- Holds the pivot of a sprung wheel arm on the floor plate of an indoor robot.
- Datum: the plate's upper face, below the pivot; x across, y fore and aft.
- Pivot: 10 mm pin along x, 23 mm above the plate, with 44.2 mm between its head and its clip.
- Arm: 29.7 mm wide over its bush flanges, underside 13 mm below the pivot; it swings 5° down and 9° up at its front end.
- Plate: 5 mm steel, with 6.6 mm holes at x ±8. A 4 mm reamed hole at y −10 and a slot of 4.04 × 6, long along y, at y +10, set the wheel's direction.
- Load: the wheel runs 70 mm to one side. Full bump gives 330 N there, a 23 N m roll; peak traction gives 9.3 N m about the upright axis.
- 1,000 a year.

Two cheeks on a base are a channel, so a 30 mm length sawn from a 44.8 × 36 mm aluminium extrusion gives nearly the whole form. Only the holes and a light cut inside and outside the cheeks remain.

The channel is 30 mm wide inside, which leaves the arm 0.3 mm of play. As extruded, so deep a channel holds its width only to about ±0.5 mm, and at 29.5 mm it would pinch the arm. So the die makes it 29.2 mm wide, and a mill opens it to 30 mm, +0.1/0. The outside varies as much, and over 44.2 mm the pin's clip would not go on. So the die makes that 44.8 mm, and the mill brings it to 44 mm, 0/−0.1, in the same clamping. Walls and base are 7 mm. The roll of 23 N m over the 37 mm between cheek centres puts 620 N on each bore, or 620/(10 × 7) = 9 MPa. The base clears the arm: at full droop 1.6 mm remains at its front edge.

The base's 7 mm also gives two M6 threads their depth. Tipping about the edge away from the wheel, the harder-worked screw carries about 630 N.

Screws in clearance holes would let the wheel toe in or out. Two 4 mm dowels, 20 mm apart, take the 9.3 N m as 465 N each. One jig reams the dowel holes and both cheeks, so the pin stands square to the dowel line.

The part in CadQuery (millimetres):

```python
"""Clevis."""

import cadquery as cq

PLATE_T = 5
PIVOT_Z = 90
PIVOT_D = 10
CLEVIS_W, CLEVIS_H, CLEVIS_L, CLEVIS_WALL, CLEVIS_PITCH, DOWEL_D, DOWEL_PITCH = 44, 36, 30, 7, 16, 4, 20
PLATE_Z = 62
PLATE_TOP = PLATE_Z + PLATE_T
ABOVE = (True, True, False)


def make_clevis():
    """Two dowels set the wheel straight."""
    gap = (
        cq.Workplane("XY", origin=(0, 0, CLEVIS_WALL))
        .box(CLEVIS_W - 2 * CLEVIS_WALL, CLEVIS_L, CLEVIS_H, centered=ABOVE)
    )
    pivot = (
        cq.Workplane("YZ", origin=(-CLEVIS_W / 2, 0, PIVOT_Z - PLATE_TOP))
        .circle(PIVOT_D / 2)
        .extrude(CLEVIS_W)
    )
    return (
        cq.Workplane("XY")
        .box(CLEVIS_W, CLEVIS_L, CLEVIS_H, centered=ABOVE)
        .cut(gap)
        .pushPoints([(side * CLEVIS_PITCH / 2, 0) for side in (-1, 1)])
        .circle(6 / 2)
        .cutBlind(CLEVIS_WALL)
        .pushPoints([(0, way * DOWEL_PITCH / 2) for way in (-1, 1)])
        .circle(DOWEL_D / 2)
        .cutBlind(CLEVIS_WALL)
        .cut(pivot)
    )


result = make_clevis()
```
